Each wheel hub of a hand-towed camera dolly runs on two 6005 ball bearings (25 × 47 × 12 mm). We need the piece that keeps their inner rings apart on the 25 mm stub axle.

Taking the inboard ring's inner face as datum, the other ring's face is 36 mm away. The hub's shoulders for the two outer rings are also 36 mm apart. The inner rings measure about 32 mm outside, and the hub's bore around the piece is 40 mm. The outer rings and seals turn; this piece doesn't.

An axle nut clamps the whole stack with about 10 kN. Dry indoor floors. Four per crane, 120 a year.

The length matters most. If the piece is shorter than the 36 mm between the hub's shoulders, the nut squeezes the balls; if it is a little long, the wheel only gains some end play. So it is 36 mm long, with any error to the long side.

It is a plain sleeve turned from mild steel, both ends faced square. The 25.3 mm bore slides over the axle without locating on it. The outside is 31 mm, so it bears on the inner rings only and stays off the turning seals.

Outer edges have 0.3 mm chamfers, which leave an end face of 223 mm². The nut's 10 kN puts 45 MPa on it, far below the steel's yield of 235 MPa, so a harder steel would gain nothing.

CAD program (CadQuery, mm):

```python
"""Hub spacer."""

import cadquery as cq

BEARINGS = {"688": (8, 16, 5), "6001": (12, 28, 8), "6003": (17, 35, 10), "6004": (20, 42, 12), "6005": (25, 47, 12), "6205": (25, 52, 15)}
HUB_FROM = 20
HUB_TO = 80

outer = 31
inner = 25.3
length = HUB_TO - HUB_FROM - 2 * BEARINGS["6005"][2]
edge = 0.3

result = (
    cq.Workplane("XY")
    .circle(outer / 2)
    .circle(inner / 2)
    .extrude(length)
    .edges("%CIRCLE")
    .edges(cq.selectors.RadiusNthSelector(-1))
    .chamfer(edge)
)
```
